A vacuum blower, Ø106 and 76 mm high with its gasket, stands on the flat top of a fruit bin in a dripping greenhouse, and needs a round wall about it. Three hexagon pillars, 7 across flats on a 116 mm circle, rise to 92 mm above the bin top and carry a flat lid of Ø130, which is screwed down on them. The blower's air leaves through an open stub in the lid's middle, 31 in bore. Halfway up, a clamp plate of Ø125.2 lies on the same axis. A Ø7 cable arrives from the front, 26 mm above the bin top, through a grommet for a Ø12 hole. Nothing may reach further than 75 mm from the axis. We need 100 a year.

The wall carries almost no load; it keeps drips and fingers off the blower. A length of aluminium tube needs no seam and no tool. I take 6061 tube of 130 x 2, sawn to length, tumbled and anodised black.

The inside decides the diameter. The pillars' corners reach 62 mm from the axis, and the tube's bore has a radius of 63, so they clear by 1 mm. The clamp plate leaves 0.4 all round and so centres the tube, which then needs no fastening of its own. The outside comes flush with the lid.

The length is 92, the height of the pillars, so the lid traps the tube against the bin top as it is screwed down. The saw cut must be square and true to length, or the lid rocks. The only other work is one Ø12 hole in the front, 26 above the lower end, for the cable's grommet.

CAD program (CadQuery, mm):

```python
"""Blower drum."""

import cadquery as cq

LEAD_Z = 26
DRUM_D = 130
DRUM_H = 95

DRUM_WALL = 2
LID_T = 3

drum = (
    cq.Workplane("XY")
    .circle(DRUM_D / 2)
    .circle(DRUM_D / 2 - DRUM_WALL)
    .extrude(DRUM_H - LID_T)
)

# the lead's way
lead_hole = (
    cq.Workplane("YZ", origin=(-DRUM_D / 2 - 1, 0, LEAD_Z))
    .circle(12 / 2)
    .extrude(2 * DRUM_WALL + 1)
)

result = drum.cut(lead_hole)
```
